If a child holds a leg of this toy, the drive to the legs has to slip and click, then catch again. Your gear is the driving half of that clutch. It turns at 92 rpm on a fixed 2 mm pin, in silicone grease.

Measure along the pin from the tops of two fixed studs, 1.8 mm across and 3.2 mm from the axis, which carry the gear. Its driver is an acetal pinion: 14 teeth, module 0.5, 20 degrees, shift +0.25, centre distance 10.55 mm, from -0.4 to 2.6 mm.

The other clutch half, acetal, lies at 2.9 mm and is pressed on with 1.7 N. It has six conical dimples on a 3.2 mm radius, 2.2 mm wide and 0.5 mm deep, with flanks 55 degrees to the axis. From 3.1 mm outward, a neighbour's teeth come within 4.7 mm of the axis.

Two per toy, 200,000 a year.

Six cones on the face fill the dimples of the other half. Their 55 degree flanks push it 0.5 mm away when a leg is held, and the spring brings it back, so no tooth has to break.

The centre distance calls for 28 teeth. With a tip radius of 7.4 mm they would reach under the neighbouring teeth, so they stop at 2.5 mm, 0.6 mm short of them. A disc 9 mm across carries the clutch face on to 2.9 mm and stays inside the neighbour's 4.7 mm.

The gear is injection moulded in PA6, since both its driver and the other half are acetal. The inner face is flat, to run on the studs. The bore is 2.1 mm, with a lead-in at both ends.

The model, in CadQuery:

```python
"""Clutch gear. z runs outward along the pin; the tops of the studs are at z = 6.6."""

import math
import cadquery as cq

PIN_FREE = 2.1
MODULE = 0.5
THINNING = 0.03
CLUTCH = (28, -0.25)


def polar(origin, distance, angle):
    return origin[0] + distance * math.cos(math.radians(angle)), origin[1] + distance * math.sin(math.radians(angle))


CLUTCH_X = (6.6, 9.1, 9.5)
LEAD_IN = 0.2
DOGS, DOG_R, DOG_D, DOG_H, DOG_FLANK = 6, 3.2, 2.2, 0.5, 55  # flank to the axis; the other clutch half has 0.8 of room to ride out


def lean(height, angle):
    return abs(height) * math.tan(math.radians(angle))


def tip_radius(gear):
    """A gear of fewer than 10 teeth is topped, so that its teeth keep a land; this one is not."""
    count, shift = gear
    return MODULE * (count / 2 + shift + (0.9 if count < 10 else 1))


def teeth(gear, z0, z1):
    """Extrudes a 20 degree involute spur gear, one tooth along +x."""
    count, shift = gear
    pitch, pressure = MODULE * count / 2, math.radians(20)
    base, root, tip = pitch * math.cos(pressure), pitch + MODULE * (shift - 1.25), tip_radius(gear)
    involute = lambda angle: math.tan(angle) - angle
    half = lambda r: math.degrees((MODULE * (math.pi / 2 + 2 * shift * math.tan(pressure)) - THINNING) / (2 * pitch) + involute(pressure) - involute(math.acos(min(base / r, 1))))
    at = lambda r, side, tooth: polar((0, 0), r, 360 * tooth / count + side * half(r))
    foot = base
    middle = foot + (tip - foot) * 0.4
    outline = cq.Workplane("XY", origin=(0, 0, z0)).moveTo(*at(root, -1, 0))
    for k in range(count):
        if k > 0:
            outline = outline.lineTo(*at(root, -1, k))
        outline = (
            outline.lineTo(*at(foot, -1, k))
            .threePointArc(at(middle, -1, k), at(tip, -1, k))
            .lineTo(*at(tip, 1, k))
            .threePointArc(at(middle, 1, k), at(foot, 1, k))
            .lineTo(*at(root, 1, k))
        )
    return outline.close().extrude(z1 - z0)


def shaft_hole(d, z0, z1):
    """A through hole with a lead-in at each end."""
    profile = [(0, z0), (d / 2 + LEAD_IN, z0), (d / 2, z0 + 0.3), (d / 2, z1 - 0.3), (d / 2 + LEAD_IN, z1), (0, z1)]
    return cq.Workplane("XZ").polyline(profile).close().revolve(360, (0, 0), (0, 1))


def dogs(z):
    """The slip clutch's cones, which ride out of their dimples when a leg is held."""
    dog = cq.Solid.makeCone(DOG_D / 2, DOG_D / 2 - lean(DOG_H, DOG_FLANK), DOG_H)
    return (
        cq.Workplane("XY", origin=(0, 0, z))
        .polarArray(DOG_R, 0, 360, DOGS)
        .eachpoint(lambda loc: dog.moved(loc), True)
    )


a, b, c = CLUTCH_X
result = (
    teeth(CLUTCH, a, b)
    .union(cq.Workplane("XY", origin=(0, 0, b)).circle(9 / 2).extrude(c - b))
    .union(dogs(c))
    .cut(shaft_hole(PIN_FREE, a, c))
)
```
